This carriage slides along x and holds a cantilever arm with the motor behind it. Datum: arm axis (x, z); housing face (y, rearward).

- Arm spigot: 24.38 diameter, y 6.5 to 21.7, with a 4 mm cross hole on the right at y 14.25. It must not turn or work loose.
- NEMA 17 motor: face at y 22; only the screws at (-15.5, 15.5) and (15.5, -15.5) are used, from the front.
- Guide shaft: y 23, z 38, in two 14 mm flanged bushes, flange seats at x -33 and 28.
- Screw nut: y 23, z -48, body 22, flange seat at x 10, M4 at ±15.5 vertically.
- Cover plate: at y 6.5, M3 at (-27, 24), (22, 24), (-14, -28), (4, -28).
- Optical switches: (29, 0) at y 22, M3 at z -11, flag from the front; (-15, -40) at y 37, M3 at z -29.
- Lamp body: (35, 9.5).
- Circuit board: under z -70, M3 at x -2, y 11 and 34.

Loads: 20 N m from the arm, 60 N drive. Dry; 800 yearly.

The bores for arm, shaft and nut must stay true to each other, so they are cut in one block of aluminium 6061-T6, milled and anodised.

A web 15.5 thick fills the space between cover plate and motor, and the arm's socket runs right through it, bored 24.4. A 1.5 slit opens the socket to the left, and an M5 screw from below draws the jaw shut. A 4 mm relief slot frees the jaw from the nut's lug, so the clamp force closes the socket and doesn't bend the lug. A dowel pressed in from the right stands in the arm's cross hole and stops it turning or pulling out.

Two lugs reach back to y 37 for the bushes and the nut. They end 24 above and below the axis, clear of the 42 mm motor. The motor's screws sink through 6 mm holes onto 4 mm of metal. One window serves the flag and the lamp.

The model, in CadQuery:

```python
"""X carriage."""

import cadquery as cq

ARM_Z = 191
SHEET = 2.5
FACE_Y = 4
FACE_LEFT = -33
FACE_RIGHT = 43
CARRIAGE_Y, MOTOR_Y, LUG_Y, WAIST, MOTOR_ROOM = FACE_Y + SHEET, 22, 37, 20, 24
TOP_LUG_RIGHT, TOP_LUG_Z, NUT_LUG_LEFT, NUT_LUG_RIGHT, NUT_LUG_Z = 28, 51, -20, 10, -70
Y_SCREW_SEAT = 18
SOCKET_D, SOCKET_MIDDLE = 24.4, (CARRIAGE_Y + MOTOR_Y) / 2
JAW_TOP, JAW_SLIT, JAW_HINGE, JAW_RELIEF, JAW_ROOT, JAW_SCREW_X = 3, 1.5, 4, 4, 3, -25.5
JAW_LOW = -SOCKET_D / 2 - JAW_HINGE
PIN_D, PIN_L, DOWEL_PRESS = 4, 12, 0.02  # a dowel stands in a hole of the arm, which it clocks and keeps in
FLAG_X = 29
WINDOW = (22.5, 40.5, -7.5, 15)  # for the Y switch and the lamp
FACE_SCREWS = [(-27, 24), (22, 24), (-14, -28), (4, -28)]
X_SWITCH_AT = (-15, -40)
JUNCTION_X = -2
JUNCTION_Y = 22.5
JUNCTION_HOLES = [(0, -11.5), (0, 11.5)]
RAIL_Y = 23
SHAFT_Z = 229
SCREW_Z = 143
BUSH_D = 14
X_NUT_D = 22
X_NUT_HOLES = (-15.5, 15.5)
NEMA17 = dict(side=42.3, length=40, pitch=31, hole=3, pilot=22, boss=2, shaft=5, reach=24, front=8, rear=9, corner=4.5)  # NEMA 17
NEMA17_HOLES = [(x * NEMA17["pitch"] / 2, y * NEMA17["pitch"] / 2) for x, y in ((-1, 1), (1, -1), (1, 1), (-1, -1))]
SWITCH_EAR = 11
PITCH = {3: 0.5, 4: 0.7, 5: 0.8}
CLEAR = {3: 3.4, 4: 4.5, 5: 5.5}
X, Y, Z = cq.Vector(1, 0, 0), cq.Vector(0, 1, 0), cq.Vector(0, 0, 1)


def core(m):
    """The stock drill for a thread."""
    return round((m - PITCH[m]) * 20) / 20


def box(x0, x1, y0, y1, z0, z1):
    return cq.Workplane("XY").box(x1 - x0, y1 - y0, z1 - z0, centered=False).translate((x0, y0, z0))


def drill(body, points, way, d, depth):
    for at in points:
        body = body.cut(cq.Solid.makeCylinder(d / 2, depth, cq.Vector(*at), way))
    return body


def tap(body, rows):
    """Tapped holes: (mouths, way in, thread, depth, blind). A blind one is drilled two pitches further."""
    for points, way, m, depth, blind in rows:
        body = drill(body, points, way, m, depth)
        if blind:
            body = drill(body, points, way, core(m), depth + 2 * PITCH[m])
    return body


def edges_at(body, *points):
    """The edges whose centres are at the points."""
    return body.newObject([body.edges(cq.selectors.NearestToPointSelector(p)).val() for p in points])


MOTOR_KEY_HOLE = 6
CARRIAGE_TAPS = [([(x, CARRIAGE_Y, z) for x, z in FACE_SCREWS], Y, 3, 6.5, True),
                 ([(NUT_LUG_RIGHT, RAIL_Y, SCREW_Z - ARM_Z + z) for z in X_NUT_HOLES], -X, 4, 9, True),
                 ([(FLAG_X, MOTOR_Y, -SWITCH_EAR)], -Y, 3, 7, True),
                 ([(X_SWITCH_AT[0], LUG_Y, X_SWITCH_AT[1] + SWITCH_EAR)], -Y, 3, 7, True),
                 ([(JUNCTION_X + u, JUNCTION_Y - v, NUT_LUG_Z) for u, v in JUNCTION_HOLES], Z, 3, 7.5, True),
                 ([(JAW_SCREW_X, SOCKET_MIDDLE, JAW_TOP + JAW_SLIT)], Z, 5, 11, True)]
JAW_HOLES = [([(JAW_SCREW_X, SOCKET_MIDDLE, JAW_LOW)], Z, CLEAR[5], JAW_TOP - JAW_LOW)]
PIN_MOUTH, PIN_WAY = (WINDOW[0], SOCKET_MIDDLE, 0), 5  # the dowel is driven in flush, through the window's outer side

shaft, screw = SHAFT_Z - ARM_Z, SCREW_Z - ARM_Z

# its back is the seat of the Y motor, NEMA 17
carriage = (
    cq.Workplane("XZ", origin=(0, MOTOR_Y, 0))
    .polyline([
        (FACE_LEFT, -WAIST), (NUT_LUG_LEFT, -WAIST), (NUT_LUG_LEFT, NUT_LUG_Z), (NUT_LUG_RIGHT, NUT_LUG_Z),
        (NUT_LUG_RIGHT, -WAIST), (FACE_RIGHT, -WAIST), (FACE_RIGHT, WAIST), (TOP_LUG_RIGHT, WAIST),
        (TOP_LUG_RIGHT, TOP_LUG_Z), (FACE_LEFT, TOP_LUG_Z),
    ])
    .close()
    .extrude(MOTOR_Y - CARRIAGE_Y)
)
carriage = edges_at(carriage, (TOP_LUG_RIGHT, SOCKET_MIDDLE, WAIST), (NUT_LUG_RIGHT, SOCKET_MIDDLE, -WAIST)).fillet(6.5)
carriage = (
    carriage
    .pushPoints([((FACE_LEFT + JAW_ROOT) / 2, JAW_LOW - JAW_RELIEF / 2)])  # it frees the jaw from the nut's lug
    .slot2D(JAW_ROOT - FACE_LEFT + JAW_RELIEF, JAW_RELIEF)
    .cutThruAll()
    .cut(box(*WINDOW[:2], CARRIAGE_Y, MOTOR_Y, *WINDOW[2:]).edges("|Y").fillet(3.5))
    .union(box(FACE_LEFT, TOP_LUG_RIGHT, MOTOR_Y, LUG_Y, MOTOR_ROOM, TOP_LUG_Z))
    .union(box(NUT_LUG_LEFT, NUT_LUG_RIGHT, MOTOR_Y, LUG_Y, NUT_LUG_Z, -MOTOR_ROOM))
)

carriage = drill(carriage, [(0, CARRIAGE_Y, 0)], Y, SOCKET_D, MOTOR_Y - CARRIAGE_Y)
carriage = drill(carriage, [(x, CARRIAGE_Y, z) for x, z in NEMA17_HOLES[:2]], Y, MOTOR_KEY_HOLE, Y_SCREW_SEAT - CARRIAGE_Y)
carriage = drill(carriage, [(x, CARRIAGE_Y, z) for x, z in NEMA17_HOLES[:2]], Y, CLEAR[3], MOTOR_Y)
carriage = drill(carriage, [(FACE_LEFT, RAIL_Y, shaft)], X, BUSH_D, TOP_LUG_RIGHT - FACE_LEFT)
carriage = drill(carriage, [(NUT_LUG_LEFT, RAIL_Y, screw)], X, X_NUT_D, NUT_LUG_RIGHT - NUT_LUG_LEFT)
mouths = [(FACE_LEFT, RAIL_Y, shaft), (TOP_LUG_RIGHT, RAIL_Y, shaft), (NUT_LUG_RIGHT, RAIL_Y, screw)]
carriage = edges_at(carriage, *mouths).chamfer(0.4)
carriage = edges_at(carriage, (0, CARRIAGE_Y, 0)).chamfer(0.3)

carriage = carriage.cut(box(FACE_LEFT, 0, CARRIAGE_Y, MOTOR_Y, JAW_TOP, JAW_TOP + JAW_SLIT))
carriage = drill(carriage, [PIN_MOUTH], -X, PIN_D - DOWEL_PRESS, PIN_L)
carriage = drill(carriage, [PIN_MOUTH], X, PIN_WAY, FACE_RIGHT - WINDOW[0])
carriage = drill(carriage, *JAW_HOLES[0])
carriage = tap(carriage, CARRIAGE_TAPS)

result = carriage
```
